On a fast shuttle, an air slide lifts a wafer chuck. This bracket stands the slide upright on the carriage.

Datum: middle of the carriage's top; x along the travel, z up.
- Carriage: M4 threads at x -26, y ±20. Its end is at x -36.
- Air slide: back face at x -15, 50 mm wide, from z 2 to 71, with M5 threads at y 0, z 17 and 57.
- A stop piece bears on this bracket's end at x -38. It needs M3 threads at x -33.5, y ±8, in a face at z 5.
- A hose arm bolts to the back with two M4 screws at z 31, y 0 and -15.
- Worst case: a crash into the end stop with the chuck raised puts 31 N m on the foot. The bracket must not yield.
- The slide must stand plumb.
- Keep it light, as it is accelerated with every wafer. 120 a year.

An L milled from one piece of aluminium gives the slide's face and the sole in a single set-up, so the lift stands plumb without shims.

The upright is 5 mm thick, 50 mm wide like the slide, and 70 mm high. In the crash the weakest section runs through the foot's two screw holes: 31,000 / ((56 - 9) × 5²/6) = 158 MPa, against a yield of about 240 for 6061-T6. The bracket has no ribs, so it will flex and the real peak will be higher. That needs a test.

The foot is 5 mm thick and 56 mm wide. It runs back to x -38, 2 mm past the carriage, so the stop piece bears on it directly. Its two M4 screws sit 10 mm from the carriage's end, over which it would tip, and share 31 / 0.010 = 3.1 kN.

The threads for the stop piece and the hose arm go right through the 5 mm walls. The slide's M5 screws pass through from behind.

The model, in FreeCAD:

```python
"""Lift bracket."""

import FreeCAD as App
import Part
from FreeCAD import Vector

LEFT = Vector(-1, 0, 0)
TOP = Vector(0, 0, 1)
SIDES = (-1, 1)
CLEARANCE = {1.6: 1.8, 2: 2.4, 3: 3.4, 4: 4.5, 5: 5.5, 6: 6.6}


def across(length, middle=0):
    return middle - length / 2, middle + length / 2


DECK_X, DECK_Y = 26, 20  # the carriage's M4 threads, from its middle
LEFT_STRIKER_SCREWS = [(-33.5, s * 8) for s in SIDES]
LIFT_X = -15
LIFT_W = 50
LIFT_SCREWS = (17, 57)
FOOT_X, FOOT_W, FOOT_T, FOOT_CHAMFER = -38, 56, 5, 1
FOOT_SCREWS = [(-DECK_X, s * DECK_Y) for s in SIDES]
UPRIGHT_X, UPRIGHT_H = -20, 70
ARM_SCREWS = [(0, 31), (-15, 31)]


def block(x, y, z):
    """A block between two limits on each axis."""
    return Part.makeBox(abs(x[1] - x[0]), abs(y[1] - y[0]), abs(z[1] - z[0]), Vector(min(x), min(y), min(z)))


def bore(d, depth, way, place):
    """A hole's cylinder, sunk from a place on a face that looks the given way."""
    return Part.makeCylinder(d / 2, depth, place, way * -1)


foot = block((FOOT_X, UPRIGHT_X), across(FOOT_W), (0, FOOT_T))
upright_edges = [e for e in foot.Edges if abs(e.CenterOfMass.z - FOOT_T / 2) < 1e-6]
foot = foot.makeChamfer(FOOT_CHAMFER, upright_edges)

upright = block((UPRIGHT_X, LIFT_X), across(LIFT_W), (0, UPRIGHT_H))
top_edges = [
    e for e in upright.Edges
    if abs(e.CenterOfMass.z - UPRIGHT_H) < 1e-6 and abs(abs(e.CenterOfMass.y) - LIFT_W / 2) < 1e-6
]
upright = upright.makeChamfer(FOOT_CHAMFER, top_edges)

part = foot.fuse(upright).removeSplitter()

holes = [bore(CLEARANCE[4], FOOT_T, TOP, Vector(x, y, FOOT_T)) for x, y in FOOT_SCREWS]
holes += [bore(3, FOOT_T, TOP, Vector(x, y, FOOT_T)) for x, y in LEFT_STRIKER_SCREWS]  # tapped through
holes += [bore(CLEARANCE[5], LIFT_X - UPRIGHT_X, LEFT, Vector(UPRIGHT_X, 0, z)) for z in LIFT_SCREWS]
holes += [bore(4, LIFT_X - UPRIGHT_X, LEFT, Vector(UPRIGHT_X, y, z)) for y, z in ARM_SCREWS]  # tapped through

result = part.cut(holes)
Part.show(result)
```
